- Joins the two hinges of a folding drone arm. Datum: the end nearer the body.
- Both hinges grip it from outside in 25.1 mm bores that close slightly. The body-side bore is 33 mm deep and the other 32.5 mm, and their floors are 104 mm apart.
- A 3 mm rivet enters from below at each end, 8 mm from the floor. The two must line up, since they set the angle between the hinges.
- Three motor leads run through the middle.
- Load: 33 N upward, 350 mm beyond the datum end. Bending here moves the rotor most, so stiffness counts along with weight.
- For outdoor use.
- 1,800 pieces a year.

Where the tube leaves the body-side grip, the moment is 33 × 0.317 = 10.5 N m. Roll-wrapped carbon-epoxy tube, 25 mm outside, would carry that even with a 1 mm wall, at about 24 MPa.

The wall is 2 mm all the same. It makes the tube 1.8 times as stiff and brings the stress to 14 MPa, for about 11 g more. It also gives the clamps and rivets more to hold. The 21 mm bore leaves ample room for the leads.

The tube is bought cured and sawn to 104 mm, so it seats on both floors. Two 3.1 mm holes are drilled through one wall only, 8 mm from each end and in one line. Drilling both in one clamping sets the hinges' angle. Both holes lie inside the grips, away from the free length.

The part in CadQuery (millimetres):

```python
"""Inner tube. z runs outward from the end nearer the body; +x is the underside."""

import cadquery as cq

TUBE_D = 25
INNER_TUBE_WALL = 2  # roll-wrapped carbon tube 25 x 21
RIVET_HOLE = 3.1
RIVET_IN = 8
SOCKET_FLOOR = 10
MID_AT = 122
SLEEVE_FLOOR = 8
INNER_TUBE_L = MID_AT - SLEEVE_FLOOR - SOCKET_FLOOR
INNER_TUBE_HOLES = (RIVET_IN, INNER_TUBE_L - RIVET_IN)

rivets = (
    cq.Workplane("YZ")
    .pushPoints([(0, z) for z in INNER_TUBE_HOLES])
    .circle(RIVET_HOLE / 2)
    .extrude(TUBE_D)
)

result = (
    cq.Workplane("XY")
    .circle(TUBE_D / 2)
    .circle(TUBE_D / 2 - INNER_TUBE_WALL)
    .extrude(INNER_TUBE_L)
    .cut(rivets)
)
```
